We need the floor of a hexacopter's hub, 1,000 a year, for outdoor use. Take the hub's centre as datum, with x along one arm and arms every 60°.

- Arm clamps stand on it. Their M3 screws pass through at 105 and 121 mm along each arm, 12.5 mm either side.
- Six upright panels, 2 mm thick, stand midway between arms, 107 mm out. Each has two 5 mm tabs, 36 mm apart.
- Two leg sockets hang below on M3 screws at x = ±93, y = ±16 and x = ±59, y = ±13. They must come off with no hand inside the hub.
- Four M3 battery posts hang at x = ±42, y = ±66.5, under the same rule.
- Power boards sit on top, with M3 holes on 30.5 and 45 mm squares. Battery leads come up from below.

In a landing each leg pushes up with 74 N, 168 mm outboard of its socket. Keep it light.

The legs set the load: 74 x 168 = 12.4 N m each, which pulls the inboard socket screws down and presses the socket's outboard side up into the plate. I use 2 mm carbon/epoxy sheet with plies at 0/90 and ±45, because the load comes in from several directions. It is routed and drilled, which needs no mould.

The outline is a hexagon, 244 mm across flats, with corners blunted at 134 mm from the centre. That leaves 9 mm of sheet outside the outermost clamp screws' holes.

Sockets and posts must come off from below, so their threads stay in the plate. Eight 4.2 mm holes take press nuts, set from inside so that the leg's pull seats them. Four 3 mm holes take press studs for the posts.

The panels' slots are 6.5 x 2.1 mm with round ends, which the tabs' corners just meet. Leads come up through a 14 mm centre hole, and four 36 x 8 mm slots and two end windows give more ways for leads and straps. Carbon conducts, and a sharp edge that cuts a lead's insulation can short the battery. So every routed edge is broken 0.2 mm by hand, on both faces, before the plate goes to assembly. The program draws these edges sharp and carries a note for the maker.

CAD program (CadQuery, mm):

```python
"""Bottom plate."""

import math

import cadquery as cq

ARMS = 6
ARM_STEP = 360 / ARMS
SHEET = 2
LEG_TOP_X = 79  # where the leg's axis meets the hub
SCREW_HOLE = 3.2  # clearance for M3
ROUTED_R = 1.1  # inside corners of the plates, as the cutter leaves them
# Routed edges are broken 0.2 by hand on both faces, since leads run over them; they are drawn sharp
CLAMP_SCREWS = 25  # tightened until the halves meet: 0.5 N m above the nut's drag, and 1 N m does no harm
ROOT_CLAMPS = (105, 121)  # from the hub's centre
HUB_FLAT, HUB_CORNER, HUB_CORNER_R = 122, 134, 3  # from the centre
SECTOR_ANGLE = 45
SIDE_SLOT_AT, SIDE_SLOT = (79, 9), (36, 8)  # bottom plate, out from the centre and along the side
END_WINDOW_Y, END_WINDOW, END_WINDOW_R = 86, (20, 14), 3  # bottom plate
LOWER_SECTOR_INNER, LOWER_SECTOR_OUTER, HUB_LEAD_HOLE = 41, 49, 14  # bottom plate
BOARD_PATTERNS = (30.5, 45)  # standard squares of M3 for power boards
PRESS_NUT_HOLE, PRESS_STUD_HOLE = 4.2, 3  # for M3 press nuts and studs, so that sockets and standoffs come off from below
WEB_R = 107  # from the hub's centre, one in each side
WEB_WIDTH = 41  # of an upright panel, over both its tabs
TAB_WIDTH, TAB_SLOT = 5, (6.5, 2.1)  # the tab's corners meet the slot's round ends
TAB_PITCH = WEB_WIDTH - TAB_WIDTH
STANDOFF_PATTERN = (84, 133)
FLANGE_SCREWS = [(x, side * y) for x, y in ((14, 16), (-20, 13)) for side in (1, -1)]  # from the leg's axis: it fits one way only; 0.4 N m
ARM_ANGLES = [k * ARM_STEP for k in range(ARMS)]
SIDE_ANGLES = [angle + ARM_STEP / 2 for angle in ARM_ANGLES]


def corners(size):
    """The four corners of a rectangular pattern."""
    return [(i * size[0] / 2, j * size[1] / 2) for i, j in ((1, 1), (-1, 1), (-1, -1), (1, -1))]


def turned(point, angle):
    x, y = point
    c, s = math.cos(math.radians(angle)), math.sin(math.radians(angle))
    return (x * c - y * s, x * s + y * c)


def clamp_holes(stations):
    return [(x, side * CLAMP_SCREWS / 2) for x in stations for side in (1, -1)]


ROOT_HOLES = [turned(hole, angle) for angle in ARM_ANGLES for hole in clamp_holes(ROOT_CLAMPS)]
STANDOFF_HOLES = corners(STANDOFF_PATTERN)
SOCKET_HOLES = [turned((LEG_TOP_X + x, y), angle) for angle in (0, 180) for x, y in FLANGE_SCREWS]
BOARD_HOLES = [hole for side in BOARD_PATTERNS for hole in corners((side, side))]


def pinwheel(inner, outer, start):
    """Four ring sectors round a solid centre."""
    middle, end = start + SECTOR_ANGLE / 2, start + SECTOR_ANGLE
    sector = (
        cq.Workplane("XY")
        .moveTo(*turned((inner, 0), start))
        .lineTo(*turned((outer, 0), start))
        .threePointArc(turned((outer, 0), middle), turned((outer, 0), end))
        .lineTo(*turned((inner, 0), end))
        .threePointArc(turned((inner, 0), middle), turned((inner, 0), start))
        .close()
        .extrude(SHEET)
        .edges("|Z")
        .fillet(ROUTED_R)
    )
    wheel = sector
    for angle in (90, 180, 270):
        wheel = wheel.union(sector.rotate((0, 0, 0), (0, 0, 1), angle))
    return wheel


def hub_blank():
    """A hexagon with blunt corners, the clamp screws' holes and the panels' slots; this plate has no recesses."""
    across = 2 / math.cos(math.pi / ARMS)  # diameter over corners, per unit from centre to flat
    corner_cut = (
        cq.Workplane("XY")
        .polygon(ARMS, HUB_CORNER * across)
        .extrude(SHEET)
        .rotate((0, 0, 0), (0, 0, 1), ARM_STEP / 2)
    )
    blank = (
        cq.Workplane("XY")
        .polygon(ARMS, HUB_FLAT * across)
        .extrude(SHEET)
        .intersect(corner_cut)
        .edges("|Z")
        .fillet(HUB_CORNER_R)
        .faces(">Z")
        .workplane()
        .pushPoints(ROOT_HOLES)
        .hole(SCREW_HOLE)
    )
    for angle in SIDE_ANGLES:
        tabs = [turned((WEB_R, side * TAB_PITCH / 2), angle) for side in (1, -1)]
        blank = blank.pushPoints(tabs).slot2D(*TAB_SLOT, angle + 90).cutThruAll()
    return blank


# ways for straps and for the battery's leads
side_slots = (
    cq.Workplane("XY")
    .pushPoints([turned(SIDE_SLOT_AT, SIDE_ANGLES[0])])
    .slot2D(*SIDE_SLOT, SIDE_ANGLES[0] + 90)
    .extrude(SHEET)
    .mirror("YZ", union=True)
    .mirror("XZ", union=True)
)
end_windows = (
    cq.Workplane("XY")
    .pushPoints([(0, END_WINDOW_Y), (0, -END_WINDOW_Y)])
    .rect(*END_WINDOW)
    .extrude(SHEET)
    .edges("|Z")
    .fillet(END_WINDOW_R)
)

plate = (
    hub_blank()
    .cut(side_slots)
    .cut(end_windows)
    .cut(pinwheel(LOWER_SECTOR_INNER, LOWER_SECTOR_OUTER, 0))
    .pushPoints([(0, 0)])
    .hole(HUB_LEAD_HOLE)
    .pushPoints(SOCKET_HOLES)
    .hole(PRESS_NUT_HOLE)
    .pushPoints(STANDOFF_HOLES)
    .hole(PRESS_STUD_HOLE)
    .pushPoints(BOARD_HOLES)
    .hole(SCREW_HOLE)
)

result = plate
```
